Inside a busway plug-in unit, three 480 V phases run from the plug block to the breaker and stay live at OFF. This guard keeps fingers off them while the cover is open. Datum: the middle of the breaker's top face, x toward the plug block.
- The breaker ends at x = 76 and is 105 wide. Its terminal pockets open upward from x = 43, within 45 each side.
- It offers two M4 threads at x = 69, 17.5 each side.
- The plug block has 4 mm cross ribs at x = 81.5 and 138.5, tops 78 down, and a comb 94 wide on the first, its top 42 down. Between them, 4 mm fins run at 42 each side, tops 72 down.
- Keep clear of the toggle's fork below x = 34, screw tips at x = 142, and a latch 5 above the breaker.
- No gap over 5 mm, yet arc gas from the breaker's end must escape.
- Flame-retardant and insulating; 2,000 a year with little tooling.

Flat sheet can close this space, so the guard is 1.5 mm flame-retardant polycarbonate, cut with a rule die and hot folded three times. That avoids a mould. The inside radius is 3 mm.

The roof starts at x = 40, which covers the terminal pockets by 3 mm and stays clear of the fork. Two 4.5 mm holes take the M4 screws.

The skirts and end wall hang 77.5 mm, which leaves 0.5 over the plug block's ribs. Between the ribs the skirts hang outside the fins and overlap them by 5.5 mm, with under 5 mm between, so a finger finds no way in below. The skirts start 0.5 mm from the breaker's end.

The end wall stands above the far rib, which gives the arc gas 61 mm of free length. Skirts and end wall don't meet: a slit of about 4 mm at each corner lets the gas out and also saves joining the corners.

The part in build123d (millimetres):

```python
"""Line barrier. With the breaker's end and the stab block it boxes in the phases, which stay live at OFF. The slits at its corners vent it"""

from build123d import *

CLEAR = {4: 4.5, 5: 5.5, 6: 6.6}  # clearance holes
FLANGE_T = 6
CAP_T = 4
CAP_RIB_H = 12
BREAKER_L = 152
BREAKER_H = 86
POLE_PITCH = 35
BARRIER_SCREWS = [(69, y * POLE_PITCH / 2) for y in (-1, 1)]
PAN_H = 14
BARRIER_FROM, BARRIER_TO, BARRIER_W, BARRIER_T, BARRIER_GAP = 40, 139, 100, 1.5, 0.5
BARRIER_SKIRT = PAN_H + BREAKER_H - FLANGE_T - CAP_T - CAP_RIB_H - BARRIER_GAP  # down to the stab cap's ribs, outside the fins


def bent(points, t, r=None):
    """Section of sheet t thick along its middle line; the inside radius is r, or one thickness."""
    with BuildSketch(mode=Mode.PRIVATE) as section:
        with BuildLine():
            FilletPolyline(points, radius=(r or t) + t / 2)
        trace(line_width=t)
    return section.sketch


x, y, top, bend = BARRIER_TO - BARRIER_T / 2, (BARRIER_W - BARRIER_T) / 2, BARRIER_T / 2, 3 * BARRIER_T
start = BREAKER_L / 2 + BARRIER_GAP
with BuildPart() as barrier:
    with BuildSketch(Plane.XZ):  # roof and end wall
        add(bent([(BARRIER_FROM, top), (x, top), (x, -BARRIER_SKIRT)], BARRIER_T, 2 * BARRIER_T))
    extrude(amount=BARRIER_W / 2 - bend, both=True)
    with BuildSketch(Plane.YZ.offset(start)):  # skirts
        add(bent([(-y, -BARRIER_SKIRT), (-y, top), (y, top), (y, -BARRIER_SKIRT)], BARRIER_T, 2 * BARRIER_T))
    extrude(amount=BARRIER_TO - bend - start)
    with Locations(BARRIER_SCREWS):
        Hole(CLEAR[4] / 2)

result = barrier.part
```
